- Lowest cross member of a stepladder's rear support frame. It holds the two rails at their spacing; nobody stands on it.
- Datum: the middle of the rivet line. Each end is fixed by one 4.8 mm blind rivet to the inner face of the rail's rear flange; the rivets are 476 mm apart. The rail's side wall starts 14 mm beyond each rivet and leans inward 3.6° toward the top.
- The rail is 34 mm deep inside.
- 92 mm to each side, a foot brace comes up from below. Its shoulder supports the member 11 mm under the rivet line. Its 3 mm tab lies inside against the rear wall, reaches 8 mm above the rivet line, and takes a 4.8 mm blind rivet with a 1 mm washer behind.
- Load: its share of a 50 N sideways push at the ladder's top.
- Damp sites; low weight matters.
- Yearly need: 100,000.

A 50 N push hardly loads it, so the joints set the size, not strength. The brace tab enters from below, so the section is a channel open downward, extruded in 6061-T6 with a 1.9 mm wall.

It is 22 mm high. The lower edge then rests on the brace's shoulder 11 mm below the rivets, and the roof's underside, 9.1 mm above them, clears the tab by 1.1 mm. The 19 mm depth leaves room for the blind rivet: wall, tab, washer and tail take about 10.7 mm, and the front leg begins at 17.1 mm. It also fits easily in the rail.

The piece is about 499 mm long, which takes it 11.5 mm past each end rivet and keeps it off the rail's side wall. The ends are sawn to the 3.6° flare. Four 4.9 mm holes, all in the rear leg, are drilled in one jig.

CAD program (CadQuery, mm):

```python
"""Horizontal 1."""

from math import cos, radians, sin, tan
import cadquery as cq

HEIGHT = 1744
SPREAD = 1046
FRONT_BASE = 555
FRONT_LEAN, REAR_LEAN, FLARE = 17, 12.8, 3.6
GAUGE = 17  # from the web to the line of rivets in a flange
HORIZONTALS, HORIZONTAL_FACE, HORIZONTAL_DEPTH = (261, 850, 1417), 22, 19
RUNG_WALL = 1.9
RUNG_CORNER = 0.6
RUNG_END = 11.5
PIVOT_DROP, PIVOT_DEPTH = 34, 13
PIVOT_PLAY = 0.25
STRUT_RIVET_X = 92
BLIND_HOLE = 4.9
PIVOT_WASHER = (6.4, 12, 1.6)  # bore, outside, thickness
TAPER, SIDES = tan(radians(FLARE)), (1, -1)


def up_slope(height, depth, lean):
    return (height + depth * sin(radians(lean))) / cos(radians(lean))


def rivet_line(base, along):
    """Distance of the rivets from the middle of the ladder."""
    return base / 2 - GAUGE * cos(radians(FLARE)) - along * sin(radians(FLARE))


def web_x(base, along):
    """Half the width of a section over its webs, at a place up its slope."""
    return base / 2 - along * TAPER


PIVOT_SLOPE = up_slope(HEIGHT - PIVOT_DROP, PIVOT_DEPTH, REAR_LEAN)
PIVOT_Y = SPREAD / 2 - PIVOT_DEPTH * cos(radians(REAR_LEAN)) - PIVOT_SLOPE * sin(radians(REAR_LEAN))
PIVOT_ALONG_FRONT = ((PIVOT_Y + SPREAD / 2) * sin(radians(FRONT_LEAN))
                     + (HEIGHT - PIVOT_DROP) * cos(radians(FRONT_LEAN)))
SKIRT_X, HINGE_GAP = web_x(FRONT_BASE, PIVOT_ALONG_FRONT), PIVOT_WASHER[2] + PIVOT_PLAY
REAR_BASE = 2 * (SKIRT_X - HINGE_GAP + PIVOT_SLOPE * TAPER)


def horizontal_section():
    """A channel, open below; the origin is at the rivets in its rear leg."""
    bottom, top = -HORIZONTAL_FACE / 2, HORIZONTAL_FACE / 2
    return cq.Workplane("YZ").polyline([
        (0, bottom),
        (RUNG_WALL, bottom),
        (RUNG_WALL, top - RUNG_WALL),
        (HORIZONTAL_DEPTH - RUNG_WALL, top - RUNG_WALL),
        (HORIZONTAL_DEPTH - RUNG_WALL, bottom),
        (HORIZONTAL_DEPTH, bottom),
        (HORIZONTAL_DEPTH, top),
        (0, top),
    ]).close()


def rung_ends(rivet_x):
    """Both ends are sawn to the flare of the rails."""
    z = HORIZONTAL_FACE
    low, high = rivet_x + RUNG_END + z * TAPER, rivet_x + RUNG_END - z * TAPER
    return (
        cq.Workplane("XZ")
        .polyline([(-low, -z), (low, -z), (high, z), (-high, z)])
        .close()
        .extrude(2 * HORIZONTAL_DEPTH, both=True)
    )


number = 1
rivet_x = rivet_line(REAR_BASE, HORIZONTALS[number - 1])

part = (
    horizontal_section()
    .extrude(FRONT_BASE / 2, both=True)
    .edges("|X")
    .fillet(RUNG_CORNER)
    .intersect(rung_ends(rivet_x))
)

holes = (
    cq.Workplane("XZ")
    .pushPoints([(side * x, 0) for x in (rivet_x, STRUT_RIVET_X) for side in SIDES])
    .circle(BLIND_HOLE / 2)
    .extrude(RUNG_WALL, both=True)
)

result = part.cut(holes)
```
